- Closes the turning gap between a robot joint's output flange and its housing, and hides the bolts in it.
- Datum: the flange's rim face, z = 0. The housing's end face is at z = 6.5 and is flat from Ø143 to Ø150.
- Flange rim and housing are both Ø150 outside; nothing may stand out beyond them.
- On the rim face the flange has a step Ø144, 1.2 mm high, to carry the part. The bolt heads stay within Ø140.
- The housing turns against the flange at up to 130°/s, a full turn each way.
- Coolant mist, IP54, 0 to 50 °C.
- A technician takes it off to reach the bolts and puts it back, with the joint in place.
- 800 a year.

The part has to pass over Ø150 and then grip Ø144, without a cut. A closed rubber ring does both: its bore is Ø143.4, so it stretches 4.6% on the way and keeps 0.4% on its step. NBR stands up to coolant and oil.

The body sits on the flange and ends 1 mm short of the housing at its outer edge, so it doesn't rub. Only a thin lip touches. It is 1.3 mm wide at its root, tapers, and leans outward behind a V groove. Moulded free, it reaches 0.7 mm past the housing's face, and so folds outward and presses lightly. At 130°/s it slides at only 0.17 m/s.

Outside, the ring is moulded at Ø149.2, and its step stretches it by 0.6 mm to Ø149.8, just within the rim. Moulded at Ø149.8, it would grow to Ø150.4 and stand out 0.2 mm beyond the rim all round, which isn't allowed.

Compression moulding suits a simple ring at 800 a year. The lip opens outward, so the soft ring peels off its core.

The part in CadQuery (millimetres):

```python
"""Large seam ring. z = 0 is where the port's axis crosses the joint's; the flange's rim face, the brief's datum, is at z = -93."""

import cadquery as cq

STRETCH = 0.3  # on the radius, under a rubber ring

# z runs along the joint's axis toward the cap; radii unless named otherwise
r = 75  # at the seams
face = 99  # -z of the output face
rim = 6  # width of the flange's bright rim, and of the collar at a tube's end
seam = 6.5  # width of the seam ring
end_z = rim + seam - face  # the housing's open end

SEAM_T = 3  # the step that takes a seam ring
LIP_H, LIP_ROOT, LIP_TIP, LIP_BACK, LIP_SQUEEZE = 1.6, 1.3, 0.4, 1.6, 0.7  # its lip: room, widths, the tip's distance from the outside


def turned(points):
    """Revolves the outline (radius, z) about Z."""
    return cq.Workplane("XZ").polyline(points).close().revolve(360, (0, 0, 0), (0, 1, 0))


def seam_groove():
    """The V under a seam ring's lip, from the body's outer edge to the lip's tip. That edge is drawn free: the step stretches it to just within the rim."""
    root = r - SEAM_T - STRETCH + LIP_ROOT
    return [(r - 0.1 - STRETCH, end_z - 1), (root + 0.4, end_z - LIP_H), (root, end_z - LIP_H), (r - LIP_BACK + LIP_TIP, end_z + LIP_SQUEEZE - LIP_TIP)]


def seam_section():
    """A V-ring on the output flange, which covers the bolts. Its thin lip, drawn free, folds outward on the housing's end."""
    inner, z, groove = r - SEAM_T - STRETCH, rim - face, seam_groove()
    return [(inner, z), (groove[0][0], z), *groove, (r - LIP_BACK, end_z + LIP_SQUEEZE), (inner, end_z - LIP_H)]


result = turned(seam_section())
```
